Each guard door on a robot cell has a frame of four bars round a clear pane. This is the upright on the free edge, away from the hinges.

- The doorway is 890 mm high, and the door needs 3 mm of air above and below.
- The door's two cross rails are 40 x 40 mm slotted profile. They butt against this bar with their middles 422 mm above and below its centre. Each has an M8 thread, 24 mm deep, in its core.
- The pane is 6 mm thick. Its rubber channel snaps into an 8.2 mm slot, 10 mm deep, on the rails' middle line.
- The next door's edge is 4 mm away when both are shut, so nothing may stand out on that side.
- The bar goes on last, over the pane's edge.
- 40 a year.

The bar has to hold the same rubber channel as the rails and lie flush with them, so I use the same 40 x 40 mm slotted profile in 6063. It is sawn to 884 mm, which leaves the 3 mm at each end.

One M8 screw at each corner runs through the bar into the rail's core. The hole is 9 mm, opened to 14 mm through the slot's lips. The 8 mm screw head then sits on the slot's floor, 10 mm down, and stays 2 mm below the face that passes the other door.

One screw alone would let a corner turn, but the pane in its slots limits that. Corner brackets would stand in the pane's way. Since the bar goes on last, it needs no threads of its own: two drilled holes and a powder coat finish it.

The model, in CadQuery:

```python
"""Lock stile."""

import cadquery as cq

CLEAR = {2.5: 2.9, 3: 3.4, 4: 4.5, 5: 5.5, 6: 6.6, 8: 9, 10: 11, 12: 13.5}  # ISO 273 medium
SIDES = (-1, 1)

TABLE_Z = 800
TOP_Z = 1770
BAR, SLOT, SLOT_LIP, SLOT_ROOM, SLOT_DEPTH, SLOT_FLOOR, BAR_CORE, BAR_R, BAR_VOID = 40, 8.2, 3, 20, 10, 15, 6.8, 3, 5  # 40 series, slot 8
GUARD_H = TOP_Z - TABLE_Z
DOOR_GAP = 3
DOOR_H = GUARD_H - 2 * BAR - 2 * DOOR_GAP

LOCK_STILE_HOLES = [(0, s * (DOOR_H - BAR) / 2) for s in SIDES]
length = DOOR_H

slot = [(SLOT / 2, 0), (SLOT / 2, SLOT_LIP), (SLOT_ROOM / 2, SLOT_LIP), (SLOT_ROOM / 2, SLOT_DEPTH - (SLOT_ROOM - SLOT_FLOOR) / 2), (SLOT_FLOOR / 2, SLOT_DEPTH)]
slot = [(-u, v) for u, v in slot] + slot[::-1]
groove = (
    cq.Workplane("XY")
    .polyline([(u, v - BAR / 2) for u, v in slot])
    .close()
    .extrude(length / 2, both=True)
)

profile = cq.Workplane("XY").box(BAR, BAR, length).edges("|Z").fillet(BAR_R)
for angle in (0, 90, 180, 270):
    profile = profile.cut(groove.rotate((0, 0, 0), (0, 0, 1), angle))

profile = (
    profile.faces(">Z")
    .workplane(origin=(0, 0, 0))
    .rarray(BAR - 2 * BAR_VOID, BAR - 2 * BAR_VOID, 2, 2)
    .rect(BAR_VOID, BAR_VOID)
    .cutThruAll()
    .faces(">Z")
    .workplane(origin=(0, 0, 0))
    .circle(BAR_CORE / 2)
    .cutThruAll()
)

# For an M8 screw whose head sinks to the slot's floor.
result = (
    profile.copyWorkplane(cq.Workplane("YZ", origin=(BAR / 2, 0, 0)))
    .pushPoints(LOCK_STILE_HOLES)
    .cboreHole(CLEAR[8], 14, SLOT_LIP + 1, depth=BAR)
)
```
